A pole-mounted breaker of 172 kg hangs from a channel on top, and this upright plate joins the channel to the front of the tank; at worst, while being hoisted askew, it carries the whole 1.7 kN. From the midpoint between its two M10 bolts, which are 114 mm apart, the channel's underside lies 99 mm up. The channel is 192 mm wide inside, with inner bend radii of 4 and flanges that end 77 mm up, and the plate is welded into it. A rating plate of 124 x 76 mm is riveted on, centred 54 mm up, with 2.5 mm rivets on 114 x 66. It stands in the rain; 3,000 a year.

The load is light for any sensible sheet: 1,700 / (137 x 4) = 3 MPa at the bolt holes. So I use 4 mm S235, laser-cut flat and hot-dip galvanised after welding, since a coat of paint would be scraped when the breaker is hoisted.

The plate fills the channel's 192 width, so it can be welded to both flanges and the top. Its upper corners are cut off by 5 to clear the bend radii. Below the flanges it narrows to 152 at the foot, which leaves 22 from each bolt's centre to the side edge and 17 to the lower one.

The bolt holes are 11. The four rivet holes, 2.7, are cut with the outline, which places them, but the zinc narrows or plugs them: 0.07 on the wall leaves 2.56 at best. So they must be drilled out to 2.7 after galvanising, before the rating plate is riveted on; its lower edge stays 16 above the bolts, clear of their washers.

CAD program (build123d, mm):

```python
"""Hanger front.

The origin is the middle of the foot, 17 below the bolts, on the face toward the tank; y runs up, z away from the tank.
HANGER_TOP and the constants that end in _Z are heights above the underside of the breaker's feet.
"""

from build123d import *

CUT = Mode.SUBTRACT
BOTH = (-1, 1)
HANGER_TOP = 570
HANGER_T = 4
HANGER_WIDTH = 200
HANGER_FLANGE = 26
HANGER_PLATE_Z = 450
HANGER_BOLT_X = 57
HANGER_BOLT_Z = 467
HANGER_FOOT = 152
RATING_Z = 521
RATING_RIVETS = [(a * 57, b * 33) for a in BOTH for b in BOTH]
RIVET_HOLE = 2.7
CLEARANCE = {4: 4.5, 5: 5.5, 6: 6.6, 8: 9, 10: 11, 16: 18}  # holes for screws, ISO 273 medium, except M16, for which it gives 17.5


def outline(*points, radius=0, mode=Mode.ADD):
    area = sum(a[0] * b[1] - a[1] * b[0] for a, b in zip(points, points[1:] + points[:1]))
    with BuildSketch(mode=Mode.PRIVATE) as shape:
        Polygon(*(points if area > 0 else points[::-1]), align=None)
        if radius:
            fillet(shape.vertices(), radius)
    add(shape.sketch, mode=mode)


def bores(d, *points):
    with Locations(*(points or [(0, 0)])):
        Circle(d / 2, mode=CUT)


def make_hanger_plate(top=HANGER_WIDTH / 2 - HANGER_T):
    """Its shoulders lie inside the channel."""
    high, shoulder = HANGER_TOP - HANGER_T - HANGER_PLATE_Z, 5
    with BuildPart() as plate:
        with BuildSketch():
            half = [(HANGER_FOOT / 2, 0), (top, high + HANGER_T - HANGER_FLANGE), (top, high - shoulder), (top - shoulder, high)]
            outline(*half, *[(-x, z) for x, z in reversed(half)])
            bores(CLEARANCE[10], *[(s * HANGER_BOLT_X, HANGER_BOLT_Z - HANGER_PLATE_Z) for s in BOTH])
        extrude(amount=HANGER_T)
    return plate.part


with BuildPart() as plate:
    add(make_hanger_plate())
    with Locations((0, RATING_Z - HANGER_PLATE_Z)), Locations(*RATING_RIVETS):
        Hole(RIVET_HOLE / 2)

result = plate.part
```
